Design the front wheel hub of a 3.6 t tow tractor. It turns on a fixed spindle and carries the wheel and a brake disc.

Distances run outboard from the disc's outboard face.
- Disc: 12 mm thick, 88 mm bore, twelve 9 mm holes on a 106 mm circle.
- Bearings: 30208 inboard (cup 80 mm), its cup's back at 32.75; 30206 outboard (cup 62 mm), its cup's back at 93.
- A 60 × 80 × 10 seal at 0–10; a driven 62 mm grease cap at 128.
- Wheel: 8 mm steel with a 94 mm bore, five M14 bolts on a 140 mm circle, seated at 86. The tyre's middle is at 78.
- The brake caliper needs everything beyond 67 mm radius, from 0 to 48.
- Load: 8.3 kN per wheel when braking, double over joints; brake torque 1.1 kN m.
- 120 a year.

All the interfaces are round and share one axis, so the hub is turned from C45 bar, then drilled and tapped. At this number a forging die wouldn't pay.

The tyre's middle lies between the two bearings, so both share the load. The 80 mm bore takes the inner cup and the seal. Behind that cup the bore narrows to 72 mm, and a 56 mm lip, 10 mm wide, backs the outer cup. Both shoulders leave room for a drift. The cup seats are 0.07 mm under size, for a press fit.

The 124 mm barrel clears the caliper by 5 mm and leaves 5 mm of steel outside the disc's M8 threads. Braking puts 1.1 / 0.053 = 21 kN on twelve screws, 1.7 kN each, which their clamping carries by friction.

The wheel flange is 175 mm across and 18 mm thick, threaded M14. A 93.8 mm spigot centres the wheel.

The part in FreeCAD (millimetres):

```python
"""Front hub. z runs outboard; the disc's outboard face, the brief's zero, lies at z = 72."""

import math
import FreeCAD as App
import Part
from FreeCAD import Vector

PITCH = {8: 1.25}


def tan(degrees):
    return math.tan(math.radians(degrees))


def circle(z, d, count):
    """Places on a bolt circle."""
    angles = [math.radians(k * 360 / count) for k in range(count)]
    return [Vector(d / 2 * math.cos(t), d / 2 * math.sin(t), z) for t in angles]


DISC_Z = 60
DISC_T = 12
INNER_BEARING_Z = 85
OUTER_BEARING_Z = 165
FLANGE_Z = 140
FLANGE_T = 18
TAPER = {"30206": (30, 62, 17.25, 16, 14), "30208": (40, 80, 19.75, 18, 16)}      # ISO 355: d, D, T, B, C
ABUTMENT = {"30206": 56, "30208": 72}      # the shoulder's bore behind a cup: it clears the cage, and leaves a lip for a drift or puller
HUB_FIT = 0.07
AXLE = {
    "front": dict(inner="30208", outer="30206", barrel=124, flange=175, spigot=94, end=200, disc_seat=88, disc_pcd=106, wheel_pcd=140, wheel_bolts=5, wheel_thread=14),
}
DISC_SCREWS = 12


def profile(*steps):
    """The half section of a round piece about z, from steps (diameter, z) or (diameter, z, chamfer)."""
    points, corners = [Vector(step[0] / 2, 0, step[1]) for step in steps], []
    for k, (p, step) in enumerate(zip(points, steps)):
        if len(step) > 2:
            for q in (points[k - 1], points[(k + 1) % len(points)]):
                corners.append(p + (q - p).normalize() * step[2])
        else:
            corners.append(p)
    return Part.Face(Part.makePolygon(corners + [corners[0]]))


def turn(section):
    """A round piece about z, with its faces outward."""
    piece = section.revolve(Vector(0, 0, 0), Vector(0, 0, 1), 360)
    if piece.Volume < 0:
        piece.reverse()
    return piece


def tap(d, places, depth):
    """A blind tapped hole up from each place, with the drill's run-out and point."""
    core, deep = round(d - PITCH[d], 1), depth + 3 * PITCH[d]
    hole = turn(profile((0, 0), (d, 0), (d, depth), (core, depth), (core, deep), (0, deep + core / 2 / tan(59))))
    return [hole.translated(p) for p in places]


def pierce(d, places, depth):
    """A round hole under each place."""
    return [Part.makeCylinder(d / 2, depth, p - Vector(0, 0, depth)) for p in places]


a = AXLE["front"]
(_, inner, inner_t, *_), (_, outer, *_) = TAPER[a["inner"]], TAPER[a["outer"]]
face, seat, waist, shoulder = DISC_Z + DISC_T, INNER_BEARING_Z + inner_t, ABUTMENT[a["outer"]], ABUTMENT[a["inner"]]

hub = turn(profile(
    (inner - HUB_FIT, face - 6, 1), (a["disc_seat"] - 0.1, face - 6, 0.5), (a["disc_seat"] - 0.1, face), (a["barrel"], face, 1), (a["barrel"], FLANGE_Z), (a["flange"], FLANGE_Z, 1),
    (a["flange"], FLANGE_Z + FLANGE_T, 1), (a["spigot"] - 0.2, FLANGE_Z + FLANGE_T), (a["spigot"] - 0.2, a["end"], 1), (outer - HUB_FIT, a["end"], 1),
    (outer - HUB_FIT, OUTER_BEARING_Z), (waist, OUTER_BEARING_Z), (waist, OUTER_BEARING_Z - 10), (shoulder, OUTER_BEARING_Z - 10), (shoulder, seat), (inner - HUB_FIT, seat)))

holes = tap(8, circle(face, a["disc_pcd"], DISC_SCREWS), 16)
holes += pierce(a["wheel_thread"], circle(FLANGE_Z + FLANGE_T, a["wheel_pcd"], a["wheel_bolts"]), FLANGE_T)

result = hub.cut(holes)
Part.show(result)
```
